- Job: the rigid inside of a rubber-covered ball joint. One joins an aiming arm to a vehicle bracket, another joins the arm to a camera pod.
- Datum: the face of the plate that it is bolted to.
- Plate: four M5 bolts on 36 × 62 mm, with nuts and 10 mm washers on the core's side.
- Ball: EPDM, 57 mm outside, centre 52 mm above the datum, moulded directly on the core.
- Arm: its socket has a slot 29 mm wide, in which the neck swings to the side by 90° and must keep play.
- Load: the joint slips at about 55 N m about the ball's centre; add 100 N sideways there.
- Outdoors, in rain and fertiliser dust.
- 240 a year.

The slot limits the neck. At 25 mm it leaves 2 mm each side in the 29 mm slot. Just above its 3 mm root fillet, 44 mm below the ball's centre, it bends with 55 + 100 × 0.044 = 59 N m. Over a section modulus of 1,534 mm³ that is 39 MPa, far below the yield of 6061-T6.

The flange decides the strength. At the datum the moment is 55 + 100 × 0.052 = 60 N m. Across the 36 mm pitch, two bolts hold it with 60 / 0.036 = 1,670 N, or 835 N each. Each bolt sits 23 mm from the neck's side, so it bends the flange there with 19.2 N m. Over a strip about 30 mm wide and 5 mm thick, with a section modulus of 125 mm³, that is roughly 155 MPa, still below the 240 MPa at which 6061-T6 may yield.

The head is a 45 mm sphere, which leaves 6 mm of rubber around it. A cone widens the neck to the head, so the rubber reaches under a shoulder and stays on even if its bond fails. The top is cut flat 20 mm above the centre.

The flange is 52 × 78 × 5 mm, with four 5.5 mm holes. Head, neck and flange are one piece, so no joint lies in the bending path. Neck and head are turned from round bar; the flange's outline and holes are then milled.

The part in FreeCAD (millimetres):

```python
"""Ball core."""

import math
import FreeCAD as App
import Part
from FreeCAD import Vector

BALL_HEIGHT = 52
STEM_D = 25
CORE_R = 22.5
FLANGE_W, FLANGE_L, FLANGE_T, FLANGE_R = 52, 78, 5, 10
FLANGE_HOLES = [(i * 18, j * 31) for i in (-1, 1) for j in (-1, 1)]
CORE_NECK, CORE_SHOULDER, CORE_CROWN, STEM_FILLET = 28, 30, 20, 3  # where the stem flares; degrees below the equator; height of the flat top


def core_corners():
    """Radius and height of the core's shoulder and of the rim of its flat top."""
    a = math.radians(CORE_SHOULDER)
    return (CORE_R * math.cos(a), BALL_HEIGHT - CORE_R * math.sin(a)), (math.sqrt(CORE_R**2 - CORE_CROWN**2), BALL_HEIGHT + CORE_CROWN)


def make_ball_core():
    shoulder, crown = [Vector(x, 0, z) for x, z in core_corners()]
    r = STEM_D / 2

    flange = Part.makeBox(FLANGE_W, FLANGE_L, FLANGE_T, Vector(-FLANGE_W / 2, -FLANGE_L / 2, 0))
    flange = flange.makeFillet(FLANGE_R, [e for e in flange.Edges if e.BoundBox.ZLength > FLANGE_T / 2])
    for x, y in FLANGE_HOLES:
        flange = flange.cut(Part.makeCylinder(5.5 / 2, FLANGE_T + 2, Vector(x, y, -1)))

    foot = Vector(r + STEM_FILLET, 0, FLANGE_T)
    stem = Vector(r, 0, FLANGE_T + STEM_FILLET)
    d = STEM_FILLET * (1 - math.sqrt(0.5))
    edges = Part.makePolygon([crown, Vector(0, 0, crown.z), Vector(0, 0, FLANGE_T), foot]).Edges
    edges.append(Part.Arc(foot, Vector(r + d, 0, FLANGE_T + d), stem).toShape())
    edges += Part.makePolygon([stem, Vector(r, 0, CORE_NECK), shoulder]).Edges
    edges.append(Part.Arc(shoulder, Vector(CORE_R, 0, BALL_HEIGHT), crown).toShape())
    core = Part.Face(Part.Wire(edges)).revolve(Vector(0, 0, 0), Vector(0, 0, 1), 360)

    return flange.fuse(core).removeSplitter()


result = make_ball_core()
Part.show(result)
```
